- Keeps a plug-in shaft from creeping out of a worm gearbox's hollow shaft. The same part should serve both drives of a welding manipulator.
- Datum at each place: the end face of the hollow shaft.
- Hoist drive: hollow shaft 42 mm inside, 60 mm outside.
- Boom drive: 25 mm inside, 40 mm outside. A slip clutch's ring nut, 68 mm across, lies 2 mm below the end face. It is set by a hook spanner at its rim, which must stay within reach.
- In both, the plug-in shaft ends 2 mm inside the face and has an M12 thread in its middle.
- Chain and spur pinion pull square to their shafts, so there is no steady push along them.
- It turns with the shaft, in the open and in flux dust.
- 60 a year.

One disc fits both gearboxes if it covers the larger hollow shaft and stays within the clutch's nut. That leaves a diameter between 60 and 68 mm, and I take 64.

The plug-in shafts end 2 mm short, so the disc bears on the hollow shaft and its screw draws the plug-in shaft tight against its shoulder.

- **On the hoist:** it overlaps the 60 mm end by 2 mm all round.
- **On the boom drive:** the nut's rim still stands out by 2 mm, so the clutch can be set with the washer in place.
- **Hole:** 13.5 mm, countersunk for an M12 screw. The cone centres the disc, and the flush head leaves nothing to catch on a turning end.
- **Thickness 10 mm:** the countersink takes 6.7 mm and leaves 3.3 mm of plain hole beneath.

It is laser cut from S235 plate, then drilled and countersunk. With no steady axial load, mild steel is enough.

The model, in CadQuery:

```python
"""Shaft washer."""

import cadquery as cq

CLEAR = {4: 4.5, 5: 5.5, 6: 6.6, 8: 9, 10: 11, 12: 13.5, 16: 17.5}

# The seat of an ISO 10642 head in the face that looks up.
washer = (
    cq.Workplane("XY")
    .circle(64 / 2)
    .extrude(10)
    .faces(">Z")
    .workplane()
    .cskHole(CLEAR[12], 2 * 1.12 * 12, 90)
)

result = washer
```
